At the end of a quadcopter arm, this guard takes knocks and landings for the motor. Its datum is the motor axis at ground level, x outward along the arm. The arm is 4 mm thick, its underside at z 4.2; it has lobes of 3.3 mm radius round (±5.7, ±5.7) and a tip with 23° flanks that ends at x 20.7, pierced by a triangle with corners (8, ±3.2), rounded by 2 mm, and (18.8, 0), rounded by 1.2 mm, so that the opening ends at x 15.8. A 29 mm bell turns above. Screws at 45° on circles of 12 mm (M2) or 16 mm (M3) come from below, with heads up to 5.7 mm wide and 2 mm high. A 2 mm brace lies against the arm's underside beyond y −2.4, ends at x 9 in the same round as the lobe above it, and is notched to a radius of 3.25 mm round the motor axis. It takes two of the screws and must be held up until the motor is fitted. The guard goes on by hand, without tools; 1,000 a year.

The guard must hold itself on before any screw is in, so it slides on and snaps. PA12 is tough enough to flex, and powder printing forms the catch, wall and feet in one piece. It is built on its feet so that the catch bends along the layers.

A 2 mm sole fills the layer beside the brace, and 2.2 mm feet below it keep the screw heads off the ground. One tongue of the foot reaches under the brace and holds it up.

The wall covers only the +y side, with a short horn round the tip, so the guard can slide on along the open flank. It reaches x 22.7, well outside the bell. A 1.8 mm cap over the tip starts at x 15, just clear of the bell's radius.

The catch is 8.6 mm long and 1.1 mm thick. Its 0.5 mm barb enters the tip's window at a strain of 1.5 × 1.1 × 0.5 / 8.6² = 1.1 %.

CAD program (CadQuery, mm):

```python
"""Left guard. Wraps the pad's left edge, seen along the leg: for the rear left and front right motors. z = 0 is the floor."""

from math import cos, radians, sin, sqrt, tan
import cadquery as cq

PLATE_T = 2
ARM_T = 4
FOOT_H = 2.2
BOTTOM_Z = FOOT_H  # underside of the sole and of the brace beside it
ARM_Z = BOTTOM_Z + PLATE_T
MIDDLE_Z = ARM_Z + ARM_T
M2_CLEAR = 2.2
M3_CLEAR = 3.2
MOTOR_CIRCLES = (12, 16)  # motor bolt circles for M2 and M3
SHAFT_HOLE_D = 6.5
LOBE_R = 3.3
LOBE_AT = MOTOR_CIRCLES[1] / 2 * cos(radians(45))
WAIST_R = 10
NECK_R = 4
TIP_L, TIP_ANGLE, TIP_R = 22.6, 23, 1.2
FORK_IN = LOBE_AT - LOBE_R
PLAY, FIT = 0.2, 0.1  # a side, round what goes in freely and what is pushed in
SLIT_W = 0.5  # a hairline, as narrow as prints open
GUARD_CAP_T, GUARD_CAP_X, GUARD_CAP_BEVEL, GUARD_HORN_X = 1.8, 15, 1.3, 11.8
CATCH_L, CATCH_W, CATCH_T, CATCH_SKEW = 8.6, 2.4, 1.1, -5  # a springy tongue in the sole
BARB_X, BARB_H, BARB_RAMP = 14.1, 0.5, 25  # its barb snaps into the tip's window
SOLE_Y = PLAY - FORK_IN  # the sole ends beside the brace's fork, and its hub lies in the fork's notch
GUARD_EDGE = [(-8, SOLE_Y, 1), (-10, 6, 2), (-9.2, 10.3, 3), (7.6, 10.3, 5), (25, 0, 2), (10.2, -7, 0), (8.5, -3.5, 0), (5, SOLE_Y, 0)]
FOOT_WALL = 1.1
HEAD_ROOMS = (4.2, 6.2)  # for M2 and button-head M3 motor screws, so that all four are of one length
FOOT_KEEL = [(7, 7, 0), (8.5, 8.6, 0), (23, 0, 1), (11, -5.5, 0), (10.5, -3.9, 0), (18.5, 0, 0.5), (9, 6, 0)]
FOOT_TONGUE = [(-LOBE_AT, LOBE_AT, 0), (-2, 0, 0), (-2, -6.5, 1), (2, -6.5, 1), (2, 0, 0), (LOBE_AT, LOBE_AT, 0)]  # it lies under the brace's fork
FOOT_DRAIN_D = 4


def level(z):
    """A workplane at height z."""
    return cq.Workplane("XY", origin=(0, 0, z))


def outline(corners, path):
    """A closed wire through corners (x, y, radius), each rounded by its radius, drawn on the workplane path."""
    points = [cq.Vector(x, y) for x, y, _ in corners]
    last = None
    for before, here, after, (_, _, r) in zip(points[-1:] + points, points, points[1:] + points[:1], corners):
        a, b = (before - here).normalized(), (after - here).normalized()
        half = a.getAngle(b) / 2
        start, end = here + a * (r / tan(half)), here + b * (r / tan(half))
        if last is None:
            path = path.moveTo(start.x, start.y)
        elif (start - last).Length > 1e-6:
            path = path.lineTo(start.x, start.y)
        if r:
            path = path.threePointArc(here + (a + b).normalized() * (r / sin(half) - r), end)
        last = end
    return path.close()


def motor_slot(angle, narrow=M2_CLEAR, wide=M3_CLEAR):
    """Pear-shaped slot from the M2 bolt circle out to the M3 one."""
    inner, outer = (d / 2 for d in MOTOR_CIRCLES)
    lean = (wide - narrow) / 2 / (outer - inner)
    (ax, ay), (bx, by) = ((at - d / 2 * lean, d / 2 * (1 - lean**2) ** 0.5) for at, d in ((inner, narrow), (outer, wide)))
    return (
        cq.Workplane("XY")
        .transformed(rotate=(0, 0, angle))
        .moveTo(ax, ay)
        .lineTo(bx, by)
        .threePointArc((outer + wide / 2, 0), (bx, -by))
        .lineTo(ax, -ay)
        .threePointArc((inner - narrow / 2, 0), (ax, ay))
        .close()
    )


def pad_pocket():
    """Room for the motor pad: along its left lobes and round its pointed tip, open toward the leg and the other flank."""
    lean = radians(TIP_ANGLE)
    along, out = cq.Vector(cos(lean), -sin(lean)), cq.Vector(sin(lean), cos(lean))
    lobe_r = LOBE_R + FIT
    rear, front = cq.Vector(-LOBE_AT, LOBE_AT), cq.Vector(LOBE_AT, LOBE_AT)
    waist = cq.Vector(0, LOBE_AT + sqrt((LOBE_R + WAIST_R) ** 2 - LOBE_AT**2))
    rise = NECK_R + (TIP_L - LOBE_AT) * sin(lean) - LOBE_AT * cos(lean)
    neck = front + out * rise + along * sqrt((LOBE_R + NECK_R) ** 2 - rise**2)
    tip = cq.Vector(TIP_L - TIP_R / sin(lean), 0) + out * (TIP_R + FIT)
    horn = rear + cq.Vector(-sin(lean), cos(lean)) * lobe_r
    return (
        level(ARM_Z)
        .moveTo(horn.x - 10 * cos(lean), horn.y - 10 * sin(lean))
        .lineTo(horn.x, horn.y)
        .tangentArcPoint(rear + (waist - rear) * (lobe_r / (LOBE_R + WAIST_R)), relative=False)
        .tangentArcPoint(front + (waist - front) * (lobe_r / (LOBE_R + WAIST_R)), relative=False)
        .tangentArcPoint(front + (neck - front) * (lobe_r / (LOBE_R + NECK_R)), relative=False)
        .tangentArcPoint(neck - out * (NECK_R - FIT), relative=False)
        .lineTo(tip.x, tip.y)
        .tangentArcPoint(cq.Vector(tip.x, -tip.y), relative=False)
        .lineTo(GUARD_HORN_X, -(TIP_L - GUARD_HORN_X) * tan(lean) - FIT / cos(lean))
        .lineTo(GUARD_HORN_X, -20)
        .lineTo(-20, -20)
        .close()
    )


def catch_outline(z, gap=0):
    """The guard's tongue, round at its free end, with a gap all round it."""
    half = CATCH_W / 2 + gap
    path = cq.Workplane("XY", origin=(BARB_X, 0, z)).transformed(rotate=(0, 0, CATCH_SKEW))
    return outline([(-CATCH_L, -half, 0), (half, -half, half), (half, half, half), (-CATCH_L, half, 0)], path)


hub_r = SHAFT_HOLE_D / 2 - PLAY
hub = cq.Workplane("XY").circle(hub_r).extrude(ARM_Z)

# barb
ramp_x, ramp_l = BARB_X - CATCH_W / 2 + FIT, 2 * CATCH_W
ramp = (
    cq.Workplane("XZ")
    .polyline([(ramp_x, ARM_Z), (ramp_x + ramp_l, ARM_Z), (ramp_x + ramp_l, ARM_Z + ramp_l * tan(radians(BARB_RAMP)))])
    .close()
    .extrude(CATCH_W, both=True)
)
barb = level(ARM_Z).center(BARB_X, 0).circle(CATCH_W / 2).extrude(BARB_H).intersect(ramp)

# foot
foot = outline(FOOT_KEEL, level(0)).extrude(FOOT_H).union(outline(FOOT_TONGUE, level(0)).extrude(FOOT_H))
for angle in (45, 135):
    foot = foot.union(motor_slot(angle, *(room + 2 * FOOT_WALL for room in HEAD_ROOMS)).extrude(FOOT_H))
for angle in (45, 135, 225, 315):
    foot = foot.cut(motor_slot(angle, *HEAD_ROOMS).extrude(FOOT_H))

# sole, cut back round the brace's fork and slit round the catch
fork_w = 2 * (LOBE_R + PLAY)
sole = (
    outline(GUARD_EDGE, level(BOTTOM_Z))
    .extrude(PLATE_T)
    .cut(level(BOTTOM_Z).center(0, -LOBE_AT).slot2D(2 * LOBE_AT + fork_w, fork_w).extrude(PLATE_T))
    .cut(catch_outline(BOTTOM_Z, SLIT_W).extrude(PLATE_T))
)
for angle in (45, 135):
    sole = sole.cut(motor_slot(angle).extrude(ARM_Z))

# catch
catch = catch_outline(ARM_Z - CATCH_T).extrude(CATCH_T)

# cap over the tip, outside a 29 mm motor bell, with a bevel toward the motor
cap = (
    outline(GUARD_EDGE, level(MIDDLE_Z))
    .extrude(GUARD_CAP_T)
    .intersect(cq.Workplane("XY").box(20, 20, 20, centered=(False, True, False)).translate((GUARD_CAP_X, 0, 0)))
    .faces("<X")
    .edges(">Z")
    .chamfer(GUARD_CAP_BEVEL)
)

# wall, as high as the pad, and the short horn on the other flank
wall = outline(GUARD_EDGE, level(ARM_Z)).extrude(ARM_T).union(cap).cut(pad_pocket().extrude(ARM_T + FIT))

result = (
    foot.union(sole)
    .union(hub)
    .union(catch)
    .union(barb)
    .cut(cq.Workplane("XY").circle(FOOT_DRAIN_D / 2).extrude(ARM_Z))
    .union(wall)
)
```
